Middle section of a hobby servo's case, between two covers. Datum: plan centre, z = 0 at the servo's base; shafts at y = 0. Sizes in mm.

- Covers meet it at z 4.6 and 25.6; plan 40.5 x 20 at the top. Four 2 mm screws pass through on 36 x 15.5.
- Motor, x -10.25, from below: can 17 x 20, nose 4.5, face at z 24.3; pinion top z 27.0.
- First gear, x -0.75: 16.35 across, z 25.8 to 26.6; its pin stands in a 4 x 1.5 bush.
- Second gear, x -9.75: 1.47 pin; hollow 8.5 wide, roof at z 30.2.
- Output bearing, x 10.25: bore 5, z 27.1 to 29.6, 170 N.
- Angle sensor below it: 13 x 6, shaft 3, key 2 wide.
- Board 17 x 16.6 x 0.8, middle of its underside at x 7.3, z 11.3, sloping 15 degrees down to +x.
- Lead opening 5.6 x 3.0 at z 4.6, +x end.
- Straight-opening mould; 500,000 a year.

Everything that must stay in line hangs on one 1.3 mm deck, so a single ABS moulding sets the foot of every shaft. The walls taper from 1.4 mm under the deck to 1.0 mm at the lower seam, which gives the core its draft.

The second gear's pin falls 0.5 mm from the motor's axis, over the pinion. A 6.6 mm hood therefore covers the pinion and holds the pin 1.8 mm deep. It is open toward the first gear, which slides in sideways along a lane 0.3 mm clear of its teeth.

The bearing sits on a 4.98 mm hollow boss, through which the sensor's shaft passes. Two clips with 0.4 mm barbs hold the sensor, and a tight slot takes its key. The mould reaches the barbs through windows in the deck, whose shut-off faces lean 3 degrees, so no slide is needed. A curved wall closes the motor's pocket, a ledge stops the bush, and four sloping ledges bear on the board.

CAD program (build123d, mm):

```python
"""Middle case."""

import math
from build123d import *

CASE_L, CASE_W, CASE_R = 40.5, 20.0, 1.0  # at the upper seam; fits the standard 41 x 20.5 cut-out
DRAFT = 0.5
SHUT_OFF = 3  # the lean of faces where the mould's halves close on each other
LOW_SEAM, DECK = 4.6, 25.6
COVER_WALL = 1.2
ROOF = 1.2
MIDDLE_WALL = 1.4
DECK_T = 1.3
RIM_T, RIM_H, RIM_PLAY, RIM_GAP, RIM_LEAD = 0.9, 0.7, 0.05, 9.0, 15
CORNER_R, FLOOR_R = 0.6, 0.3
SCREW_L, SCREW_W = 36.0, 15.5  # far enough into the corners that the cover's posts leave the output gear its room
SCREW_CLEAR = 2.1
COVER_POST_R, POST_R = 1.8, 2.1
STAGES = [(0.25, 12, 64, 0.3, 20), (0.3, 12, 48, 0, 25), (0.3, 12, 48, 0, 25), (0.4, 13, 42, 0, 25)]
CENTRES = [m * (pinion + wheel) / 2 for m, pinion, wheel, *_ in STAGES]
OUTPUT_X = CASE_L / 2 - 10.0
CENTRE_X = OUTPUT_X - CENTRES[3]
END_X = CENTRE_X - CENTRES[1]
MOTOR_X = CENTRE_X - CENTRES[0]
GEAR_ROOM = 0.3
END_PLAY = 0.05
BREAK = 0.15
FLOAT = 0.2  # left free wherever a cover closes on a stack of pieces
PIN_D = 1.47
PIN_GRIP = 0.02
END_PIN_Z = 28.35
BUSH_D = 4.0
BUSH_GRIP = 0.06
BUSH_BREAK = 0.1
BUSH_LEDGE_D = 5.0
WHEEL_2_Z = 26.9
HAT_H = 5.1
CROWN_T = 1.8
HOOD_D, HOOD_ROOF_D, HOOD_CEILING = 6.6, 4.3, 27.45
PINION_2_Z = WHEEL_2_Z + HAT_H - CROWN_T
HOOD_TOP = PINION_2_Z - END_PLAY
OUTPUT_Z = 27.1
LOWER_BEARING = (5.0, 9.0, 2.5)
PLASTIC_GRIP = 0.04  # interference of a moulded seat
DECK_BOSS_D = LOWER_BEARING[0] - 0.02
DECK_SHOULDER_D = 5.9
MOTOR_D = 17.0
MOTOR_NOSE_D = 4.5
MOTOR_SEAT_H, MOTOR_PLAY = 7.0, 0.05
UNDER_DECK = DECK - DECK_T
POT_D = 13.0
POT_H = 6.0
POT_SHAFT_HOLE = 3.2
POT_SHAFT_TOP = 31.4
POT_KEY_W = 2.0
POT_SEAT_H = 2.5
POT_SEAT_W = 8.0
POT_PLAY = 0.05
CLIP_W, CLIP_T, CLIP_BARB, CLIP_NOSE, CLIP_WINDOW = 3.0, 1.0, 0.4, 1.4, 1.4
CLIP_L = POT_H + 0.15  # from the deck to the barb, which latches with room to spare
BOARD_T = 0.8
BOARD_X, BOARD_Z, BOARD_TILT = 7.3, 11.3, 15
LEDGES_X, LEDGE_T, LEDGE_Y = (3.6, 14.0), 1.0, 7.6
RELIEF_NECK = (5.6, 3.0)
RELIEF_R = 0.5
UP, DOWN = (Align.CENTER, Align.CENTER, Align.MIN), (Align.CENTER, Align.CENTER, Align.MAX)
SCREWS = [(sx * SCREW_L / 2, sy * SCREW_W / 2) for sx in (1, -1) for sy in (1, -1)]
BOARD_PLACE = Location((BOARD_X, 0, BOARD_Z), (0, BOARD_TILT, 0))


def level(z):
    return Plane.XY.offset(z)


def lean(height, angle=DRAFT):
    """How far a drafted wall leans over that height."""
    return height * math.tan(math.radians(angle))


def wheel(stage):
    """Module, teeth, shift and pressure angle of a stage's wheel."""
    module, _, teeth, shift, angle = STAGES[stage - 1]
    return module, teeth, -shift, angle


def tip_d(module, teeth, shift, _angle):
    return module * (teeth + 2 + 2 * shift)


LOW_INSET = lean(DECK - LOW_SEAM)  # the case is this much narrower a side at the lower seam
LANE = tip_d(*wheel(1)) + 2 * GEAR_ROOM  # the first wheel's way across the deck


def case_outline(z, inset=0.0, post_r=None):
    """The case in plan, inset all round; with post_r, the room between the four screw posts."""
    with BuildSketch(level(z)) as outline:
        if post_r:
            Rectangle(CASE_L - 2 * inset, CASE_W - 2 * inset)
            with GridLocations(CASE_L, CASE_W, 2, 2):
                RectangleRounded(CASE_L - SCREW_L + 2 * post_r, CASE_W - SCREW_W + 2 * post_r, post_r, mode=Mode.SUBTRACT)
        else:
            RectangleRounded(CASE_L - 2 * inset, CASE_W - 2 * inset, CASE_R - inset)
    return outline.sketch


def disc(z, d, x=0.0, y=0.0):
    with BuildSketch(level(z)) as outline:
        with Locations((x, y)):
            Circle(d / 2)
    return outline.sketch


def strip(z, x0, x1, width, r=0.0, y=0.0):
    with BuildSketch(level(z)) as outline:
        with Locations(((x0 + x1) / 2, y)):
            RectangleRounded(x1 - x0, width, r) if r else Rectangle(x1 - x0, width)
    return outline.sketch


def half_section(points):
    """The section of a turned shape, from (diameter, height) points."""
    with BuildSketch(Plane.XZ) as section:
        Polygon(*[(d / 2, z) for d, z in points], align=None)
    return section.sketch


def across_x(x, width, height, r):
    with BuildSketch(Plane.YZ.offset(x)) as outline:
        RectangleRounded(width, height, r)
    return outline.sketch


def case_core(z, wall, post_r, depth):
    """The room between walls and screw posts, from a seam up or down, with its corners rounded."""
    outline = case_outline(z, wall, post_r)
    corners = [v for v in outline.vertices() if abs(v.X) > SCREW_L / 2 + 0.1 or abs(v.Y) > SCREW_W / 2 + 0.1]
    with BuildPart() as core:
        extrude(outline, depth)
        draft(core.faces().filter_by(Axis.Z, reverse=True), Plane((0, 0, z), z_dir=(0, 0, depth)), DRAFT)
        uprights = core.edges().filter_by(lambda edge: edge.bounding_box().size.Z > abs(depth) / 2)
        fillet([uprights.sort_by_distance(corner)[0] for corner in corners], CORNER_R)
        fillet(core.faces().sort_by(Axis.Z)[-1 if depth > 0 else 0].edges(), FLOOR_R)
    return core.part


def lead_in(z, d, x, y=0.0, way=1, size=0.2):
    """The chamfer at the mouth of a hole that runs up (1) or down (-1) from z."""
    with BuildPart() as mouth:
        revolve(half_section([(0, z), (d + 2 * size, z), (d - 2 * size, z + 2 * way * size), (0, z + 2 * way * size)]))
    return Pos(x, y) * mouth.part


def relief_notch():
    """The opening for the strain relief's neck, half on each side of the lower seam."""
    with BuildPart() as notch:
        extrude(across_x(CASE_L / 2 - 3, *RELIEF_NECK, RELIEF_R), 4)
    return Pos(0, 0, LOW_SEAM) * notch.part


def pinion_core():
    """The bore over the motor: it centres the motor's nose and rises into the hood, where it leans more for the hood's open side."""
    with BuildPart() as bore:
        extrude(disc(UNDER_DECK, MOTOR_NOSE_D + MOTOR_PLAY, MOTOR_X), DECK_T, taper=DRAFT)
        extrude(bore.faces().sort_by(Axis.Z)[-1], HOOD_CEILING - DECK, taper=SHUT_OFF)
    return bore.part


def wheel_1_room():
    """The lane across the deck by which the first wheel slides under the hood."""
    with BuildPart() as room:
        extrude(strip(DECK, CENTRE_X - LANE / 2, CENTRE_X + LANE / 2, 2 * HOOD_D), HOOD_TOP - DECK, taper=-DRAFT)
    return room.part


def deck_fittings():
    """What stands on the deck: rim, hood over the motor pinion and bearing boss"""
    inset, bearing_top = COVER_WALL + RIM_PLAY, OUTPUT_Z + LOWER_BEARING[2]
    inside = inset + RIM_T + RIM_H * math.tan(math.radians(RIM_LEAD))
    clear = wheel_1_room()
    with BuildPart() as fittings:
        extrude(strip(DECK, inset - CASE_L / 2, CASE_L / 2 - inset, CASE_W - 2 * inset), RIM_H, taper=RIM_LEAD)
        with BuildSketch(level(DECK)):  # the rim stays filled under the output, where the deck carries the bearing boss
            add(strip(0, inside - CASE_L / 2, CENTRE_X + LANE / 2, CASE_W - 2 * inside))
            with Locations(*SCREWS):
                Rectangle(2 * (COVER_POST_R + CORNER_R), 2 * (COVER_POST_R + CORNER_R))
            with Locations((CENTRE_X, 0)):
                Rectangle(RIM_GAP, CASE_W)
        extrude(amount=RIM_H, mode=Mode.SUBTRACT)
        extrude(disc(DECK, HOOD_D, MOTOR_X), HOOD_TOP - DECK, taper=DRAFT)
        extrude(disc(DECK, DECK_SHOULDER_D, OUTPUT_X), OUTPUT_Z - DECK, taper=2 * DRAFT)
        add(clear, mode=Mode.SUBTRACT)
        extrude(disc(HOOD_CEILING, HOOD_ROOF_D, MOTOR_X), HOOD_TOP - HOOD_CEILING, taper=DRAFT)
        with Locations((OUTPUT_X, 0, OUTPUT_Z)):  # takes the MR95's inner ring
            Cylinder(DECK_BOSS_D / 2, LOWER_BEARING[2] - END_PLAY, align=UP)
        chamfer(fittings.edges().filter_by(GeomType.CIRCLE).filter_by_position(Axis.Z, bearing_top - 0.1, bearing_top), BREAK)
    return fittings.part


def clip_flanks():
    """The outline that a clip shares with its window: both widen upward from the barb"""
    catch = UNDER_DECK - CLIP_L
    flank = [(CLIP_W / 2 + lean(z - catch, SHUT_OFF), z) for z in (catch - CLIP_NOSE, DECK + RIM_H)]
    with BuildSketch(Plane.XZ) as outline:
        Polygon(*flank, *[(-x, z) for x, z in reversed(flank)], align=None)
    return outline.sketch


def pot_clip():
    """One arm that snaps under the potentiometer, about the output's axis"""
    inner, catch = POT_D / 2 + POT_PLAY, UNDER_DECK - CLIP_L
    with BuildPart() as clip:
        extrude(clip_flanks(), POT_D, both=True)
        with BuildSketch(Plane.YZ):
            Polygon((inner, UNDER_DECK), (inner, catch), (inner - CLIP_BARB, catch), (inner - CLIP_BARB, catch - 0.3), (inner + 0.2, catch - CLIP_NOSE),
                    (inner + CLIP_T - lean(CLIP_L + CLIP_NOSE), catch - CLIP_NOSE), (inner + CLIP_T, UNDER_DECK), align=None)
        extrude(amount=CLIP_W, both=True, mode=Mode.INTERSECT)
    return clip.part


def clip_window():
    """The way of the mould's blade through the deck and down to a barb. One face drafts the clip, the other three shut on the core"""
    inner, catch, top = POT_D / 2 + POT_PLAY, UNDER_DECK - CLIP_L, DECK + RIM_H
    with BuildPart() as window:
        extrude(clip_flanks(), POT_D, both=True)
        with BuildSketch(Plane.YZ):
            Polygon((inner - CLIP_WINDOW, catch), (inner, catch), (inner + lean(top - catch), top), (inner - CLIP_WINDOW - lean(top - catch, SHUT_OFF), top), align=None)
        extrude(amount=CLIP_W, both=True, mode=Mode.INTERSECT)
    return window.part


def board_side(way):
    """All that lies above (1) the board, or below (-1) it and its float."""
    with BuildPart() as side:
        with Locations(BOARD_PLACE * Pos(0, 0, BOARD_T if way > 0 else -FLOAT)):
            Box(2 * CASE_L, 2 * CASE_W, CASE_L, align=UP if way > 0 else DOWN)
    return side.part


def motor_cradle():
    """The curved wall that closes the motor's pocket between the side walls"""
    bore = MOTOR_D + 2 * MOTOR_PLAY
    with BuildPart() as cradle:
        extrude(disc(UNDER_DECK, bore + 2 * ROOF, MOTOR_X), -MOTOR_SEAT_H, taper=DRAFT)
        extrude(disc(UNDER_DECK, bore, MOTOR_X), -MOTOR_SEAT_H, taper=-DRAFT, mode=Mode.SUBTRACT)
        extrude(strip(UNDER_DECK, MOTOR_X + 2.5, 0, CASE_W - 1), -MOTOR_SEAT_H, taper=DRAFT, mode=Mode.INTERSECT)
    return cradle.part


def under_deck_fittings():
    """What hangs from the deck: motor cradle, potentiometer seat, the ledge under the bush and the board ledges"""
    over_board, cradle = board_side(1), motor_cradle()
    grip, mouth = (POT_KEY_W - PLASTIC_GRIP) / 2, UNDER_DECK - POT_SEAT_H
    flank = [(grip + 2 * BREAK, mouth), (grip, mouth + 4 * BREAK), (grip, UNDER_DECK)]
    with BuildPart() as fittings:
        for x in LEDGES_X:
            for side in (1, -1):
                extrude(strip(UNDER_DECK, x - LEDGE_T / 2 - lean(12), x + LEDGE_T / 2 + lean(12), 2, y=side * (LEDGE_Y + 1 - lean(12))), LOW_SEAM - UNDER_DECK, taper=DRAFT)
        add(over_board, mode=Mode.INTERSECT)
        add(cradle)
        with BuildSketch(level(UNDER_DECK)):
            with Locations((OUTPUT_X, 0)):
                Circle(POT_D / 2 + POT_PLAY + RIM_T)
                Circle(POT_D / 2 + POT_PLAY, mode=Mode.SUBTRACT)
                Rectangle(CASE_W, POT_SEAT_W, mode=Mode.INTERSECT)
        extrude(amount=-POT_SEAT_H)
        with BuildSketch(Plane.YZ.offset(OUTPUT_X)):  # the slot flares at its mouth and grips the potentiometer's key without play
            Polygon(*flank, *[(-y, z) for y, z in reversed(flank)], align=None)
        extrude(amount=CASE_W / 2, mode=Mode.SUBTRACT)
        with BuildSketch(level(UNDER_DECK)):
            with Locations((CENTRE_X, 0)):
                Circle(BUSH_LEDGE_D / 2)
            with Locations((MOTOR_X, 0)):
                Circle(MOTOR_D / 2 + 3 * MOTOR_PLAY, mode=Mode.SUBTRACT)
        extrude(amount=-ROOF)
    return fittings.part


above, below, clip, window, bore, notch = deck_fittings(), under_deck_fittings(), pot_clip(), clip_window(), pinion_core(), relief_notch()
core = case_core(LOW_SEAM, MIDDLE_WALL - LOW_INSET, POST_R - LOW_INSET, UNDER_DECK - LOW_SEAM)
with BuildPart() as case:
    extrude(case_outline(DECK), LOW_SEAM - DECK, taper=DRAFT)
    add(core, mode=Mode.SUBTRACT)
    add(above)
    add(below)
    with Locations((OUTPUT_X, 0)), PolarLocations(0, 2):
        add(clip)
        add(window, mode=Mode.SUBTRACT)
    add(bore, mode=Mode.SUBTRACT)
    extrude(disc(UNDER_DECK, POT_SHAFT_HOLE, OUTPUT_X), POT_SHAFT_TOP - UNDER_DECK, taper=DRAFT, mode=Mode.SUBTRACT)
    extrude(disc(UNDER_DECK, BUSH_D - BUSH_GRIP, CENTRE_X), DECK_T, mode=Mode.SUBTRACT)  # seat of the lower bush
    add(lead_in(DECK, BUSH_D - BUSH_GRIP, CENTRE_X, way=-1, size=BUSH_BREAK), mode=Mode.SUBTRACT)
    extrude(disc(END_PIN_Z, PIN_D - PIN_GRIP, END_X), HOOD_TOP - END_PIN_Z, mode=Mode.SUBTRACT)  # the socket grips the end pin
    add(lead_in(HOOD_TOP, PIN_D - PIN_GRIP, END_X, way=-1), mode=Mode.SUBTRACT)
    for x, y in SCREWS:
        extrude(disc(DECK, SCREW_CLEAR + 2 * LOW_INSET, x, y), LOW_SEAM - DECK, taper=DRAFT, mode=Mode.SUBTRACT)
    add(notch, mode=Mode.SUBTRACT)

result = case.part
```
